The roof of a model excavator's centre frame carries the slewing seat and passes its load to four legs. That load is 167 N, up to 30 mm off the slew axis. Take x across and y forward from that axis, and z from the ground. The seat ring enters with a 105 mm spigot and rests its 108 mm flange at z = 80; a tube of 106 x 110 mm supports the roof from z = 78. The front and rear webs have their outer faces at y = ±61.5 near the middle and ±84 from x = ±56.5 outward. The side webs face outward at x = ±63, and turn outward at y = ±59. Above the legs, at y = ±86, the tracks come down to z = 77 from x = ±86 and to z = 70 from x = ±103. The frame is welded and works in wet soil; we build 200 a year.

A flat roof at z = 80 would run into the tracks, so the legs have to drop before x = 86. I fold them down 19 degrees at x = 59. At x = 103 the skin is then at z = 65, about 5 mm below the track.

One piece of 2 mm S235, laser-cut with two folds of 2 mm inner radius, does this without a weld across the legs. The outline stands 2 mm outside the front and rear webs and 3 mm outside the side webs, which leaves a ledge for fillet welds. The bays between the legs have 28 mm corners, so the side webs can be rolled to follow them. The centre hole is 105.3 mm: the spigot drops in and centres the seat ring, while the sheet still covers the full wall of the tube below.

The model, in FreeCAD:

```python
"""Top skin."""

import math
import FreeCAD as App
import Part
from FreeCAD import Vector

SHEET = 2
BEND_R = 2
TOP_Z, CREASE_X, SLOPE, LEG_L = 80, 59, 19, 64
WAIST, KNEE, LEG_Y = (20, 63.5), 56, 86  # the edge of the top skin
BAY_X, BAY_Y, BAY_R = 66, 56, 28  # the bay between two legs
SEAT_PILOT = 105


def mirrored(quarter):
    """A whole outline from its quarter in +x, +y."""
    half = quarter + [(x, -y) for x, y in quarter[::-1]]
    return half + [(-x, y) for x, y in half[::-1] if x]


def corners(sheet, x):
    """The edges through the sheet's thickness at +x and -x."""
    return [e for e in sheet.Edges
            if abs(e.Length - SHEET) < 0.01 and abs(abs(e.CenterOfMass.x) - x) < 0.01]


LEG = App.Placement(Vector(CREASE_X, 0, TOP_Z), App.Rotation(Vector(0, 1, 0), SLOPE))

setback = (BEND_R + SHEET) * math.tan(math.radians(SLOPE / 2))
flat = CREASE_X - setback

# deck
outline = mirrored([WAIST, (KNEE, LEG_Y), (flat, LEG_Y)])[::-1]
points = [Vector(x, y, TOP_Z - SHEET) for x, y in outline]
deck = Part.Face(Part.makePolygon(points + points[:1])).extrude(Vector(0, 0, SHEET))
deck = deck.makeFillet(25, corners(deck, WAIST[0]))
deck = deck.makeFillet(5, corners(deck, KNEE))
deck = deck.cut(Part.makeCylinder(SEAT_PILOT / 2 + 0.15, 3 * SHEET, Vector(0, 0, TOP_Z - 2 * SHEET)))

# bend
points = [
    Vector(flat, -LEG_Y, TOP_Z - SHEET),
    Vector(flat, LEG_Y, TOP_Z - SHEET),
    Vector(flat, LEG_Y, TOP_Z),
    Vector(flat, -LEG_Y, TOP_Z),
]
section = Part.Face(Part.makePolygon(points + points[:1]))
bend = section.revolve(Vector(flat, 0, TOP_Z - SHEET - BEND_R), Vector(0, 1, 0), SLOPE)

# leg, drawn flat and then tilted about the crease
bay_start = (BAY_X - CREASE_X) / math.cos(math.radians(SLOPE))
leg = Part.makeBox(LEG_L - setback, 2 * LEG_Y, SHEET, Vector(setback, -LEG_Y, -SHEET))
bay = Part.makeBox(2 * LEG_L, 2 * BAY_Y, SHEET, Vector(bay_start, -BAY_Y, -SHEET))
bay = bay.makeFillet(BAY_R, corners(bay, bay_start))
leg = leg.cut(bay).transformed(LEG.toMatrix())

sides = [bend, leg]
sides += [s.rotated(Vector(0, 0, 0), Vector(0, 0, 1), 180) for s in sides]
result = deck.multiFuse(sides).removeSplitter()
Part.show(result)
```
